The link that closes a prosthetic hand hangs on a crank by one pin, which stands out from the crank on one side only.

1. The crank has a reamed hole of 4.97 mm, from z = 8.3 to 12.3. The pin must stay fast in it without a nut.
2. The link lies at z = 12.5 to 17.5. It turns on the pin in a polymer bush of 5.04 mm bore, rated for 80 MPa, and must not climb off.
3. The link pulls sideways with up to 900 N and swings through part of a turn at every grip, with no regular greasing.
4. It goes in from the link's side, after the link is in place.
5. 20 a year.

With 900 N acting 2.7 mm above the crank's face, the 5 mm pin bends at about 200 MPa. The bush sees 900 / (5 x 5) = 36 MPa, under half its rating. So 5 mm is enough, and strength is not the issue; the running surface is. I turn the pin from 420 stainless, harden it to 50 HRC and grind it, so that it neither rusts nor wears the polymer.

One ground diameter serves both ends. The crank's hole is 0.03 mm smaller and grips it over 4 mm, while the bush keeps 0.04 mm of play. A step between them would only add a weak section at the point of greatest bending.

A flat head, 7.6 mm across and 0.7 mm high, keeps the link on. Its underside is at z = 17.65, which leaves the link 0.15 mm. The lower end has a 0.3 mm chamfer to start it in the hole.

CAD program (CadQuery, mm):

```python
"""Crank pin."""

import cadquery as cq

LEAD_IN = 0.3

CRANK_Z = (8.3, 12.3)
CRANK_JOURNAL = 5

journal = (
    cq.Workplane("XY", origin=(0, 0, CRANK_Z[0]))
    .circle(CRANK_JOURNAL / 2)
    .extrude(17.65 - CRANK_Z[0])
    .faces("<Z")
    .edges()
    .chamfer(LEAD_IN)
)

head = (
    cq.Workplane("XY", origin=(0, 0, 17.65))
    .circle(7.6 / 2)
    .extrude(18.35 - 17.65)
    .edges("%CIRCLE")
    .chamfer(LEAD_IN)
)

result = journal.union(head)
```
